A vertical immersion coolant pump stacks four identical stage housings. Each one encloses an impeller and parts its pressure from the stage below. Heights count from a housing's lower seam.

- Seams repeat every 27 mm.
- Above the top housing, the pump head has a spigot 105.9 mm across and 3 mm long. Below the lowest, the inlet's rim is 106 mm inside and 108 mm outside.
- The impeller is 90 mm across. Its neck, 37.6 mm across, reaches down to −5 mm.
- A loose sealing ring, 46 mm outside, lies round the neck on the housing's floor and shifts 0.5 mm sideways. A welded retainer 99 mm across covers it.
- Welded beneath: return vanes, between radii of 21 and 48.4 mm, or on the lowest housing a 58 mm flange.
- Pressure inside: 10 bar. Tie straps press the stack together with 12,600 N.
- Coolant: up to 90 °C, with fines.
- Volume: 40,000 a year.

The housing has to centre on its neighbours, hold 10 bar and carry the straps' force. It is a cup drawn from 1 mm 304 sheet, which resists coolant and takes the welds. At 40,000 a year, press tools suit it.

- **Wall:** 108 mm outside. At 10 bar the hoop stress is 1 × 53/1 = 53 MPa.
- **Spigot:** 105.9 mm across, so it enters the 106 mm rim below with 0.05 mm a side.
- **Shoulder:** only 1.05 mm wide, so it is restruck to a 0.5 mm corner. An ordinary drawn radius would leave no flat to stand on. The seat is 0.5 mm wide and carries 12,600/(π × 106.5 × 0.5) = 75 MPa.
- **Floor:** its underside is at −5 mm. The 3 mm corner leaves it flat to a radius of 49.95 mm, enough for the vanes.
- **Hole:** 41 mm clears the impeller's neck by 1.7 mm a side. The sealing ring still overlaps its edge by 2 mm when fully shifted.

CAD program (build123d, mm):

```python
"""Chamber."""

from build123d import *

PITCH = 27
STACK_D = 108
SHEET = 1
STACK_R = STACK_D / 2
SPIGOT_R = STACK_R - SHEET - 0.05
FLOOR, FLOOR_HOLE = -5, 41
UP = (Align.CENTER, Align.CENTER, Align.MIN)


def outline(points):
    """A face through corners (u, v) or (u, v, radius)."""
    with BuildSketch() as sketch:
        Polygon(*[p[:2] for p in points], align=None)
        for u, v, radius in (p for p in points if len(p) == 3):
            fillet(sketch.vertices().sort_by_distance((u, v))[0], radius)
    return sketch.sketch


def revolved(points, mode=Mode.ADD):
    """Revolves the half section (r, z) about Z."""
    return revolve(Plane.XZ * outline(points), Axis.Z, mode=mode)


def rod(d, z0, z1, mode=Mode.ADD, at=((0, 0),)):
    """Cylinders from z0 up to z1."""
    with Locations([(x, y, z0) for x, y in at]):
        return Cylinder(d / 2, z1 - z0, align=UP, mode=mode)


def drilled(d, z0, z1, at=((0, 0),)):
    rod(d, z0, z1, Mode.SUBTRACT, at)


CHAMBER_LOWER = [(0, FLOOR), (SPIGOT_R, FLOOR, 3), (SPIGOT_R, 0), (STACK_R, 0, 0.5), (STACK_R, PITCH)]
CHAMBER_UPPER = [(0, FLOOR + SHEET), (SPIGOT_R - SHEET, FLOOR + SHEET, 2), (SPIGOT_R - SHEET, 0.4, 1), (STACK_R - SHEET, 1.3, 1), (STACK_R - SHEET, PITCH)]

with BuildPart() as chamber:
    revolved(CHAMBER_LOWER + CHAMBER_UPPER[::-1])
    drilled(FLOOR_HOLE, FLOOR, 0)

result = chamber.part
```
